- Supports one lower corner of a stainless vacuum chamber, 21 mm above a steel deck.
- Above: the lower edge of the chamber's end flange, 20 mm thick. Datum: the flange's outer face and its side edge.
- Below: a 9 mm hole through the deck and the beam wall under it, 11 mm together. Its axis lies 12 mm in from the outer face and 18 mm in from the side edge.
- The fixing can only be reached from below, through the beam. The chamber must come off again.
- Nothing may stand out past the flange's outer face, where another machine docks.
- Load: up to 600 N down, as a pump hangs at one side of the chamber.
- Room air outside the vacuum; wiped with alcohol.
- 120 a year.

A leg that is welded to the chamber and screwed from below meets both access limits. It is a milled block of 304, the chamber's own kind of steel, so it welds to the flange without a change of material and needs no paint.

The block is 36 x 30 and 21 high. Its width puts the screw in the middle and one side flush with the flange's edge. In depth it starts flush with the outer face and runs 10 past the back of the 20 mm flange. That leaves 8 mm of metal outside the M8 thread and 14 inside.

The thread is blind and 14 deep. An M8 x 20 screw loses 11 to beam and deck and grips over 9, more than its diameter. About 3 mm stay closed above the drill's point, so the weld side is whole.

Load hardly matters: where the flange bears, 600 N / (36 x 20) mm² = 0.8 MPa.

The model, in OpenSCAD:

```openscad
// Chamber leg. The origin lies on the screw's axis, on top of the deck, with z up.
// The flange's outer face is at y = -12, its side edge at x = 18 or -18, depending on the corner.

$fn = 96;

eps = 0.01;
PITCH = 1.25;  // M8
TAP_DRILL = 6.8;
DRILL_POINT = 0.18;  // of the diameter, at 140 degrees
FRAME_Z1 = 735;
DECK_T = 8;
DECK_Z = FRAME_Z1 + DECK_T;
CY = 110;
CZ = 974;
INSIDE = 260;
FLANGE_H = 420;
FLANGE_T = 20;
FACE_Y = CY - INSIDE / 2 - FLANGE_T;
BASE_Z = CZ - FLANGE_H / 2;
LEG_W = 36;
LEG_D = 30;
LEG_Y = 138;

// A blind thread, drilled two pitches deeper.
module tap_hole(d, depth) {
    r = TAP_DRILL / 2;
    end = depth + 2 * PITCH;
    rotate_extrude()
        polygon([
            [0, -eps], [d / 2, -eps], [d / 2, depth],
            [r, depth], [r, end], [0, end + 2 * DRILL_POINT * r]
        ]);
}

edge = LEG_Y - (CY - FACE_Y);

difference() {
    translate([-LEG_W / 2, edge, 0])
        cube([LEG_W, LEG_D, BASE_Z - DECK_Z]);
    tap_hole(8, 14);
}
```
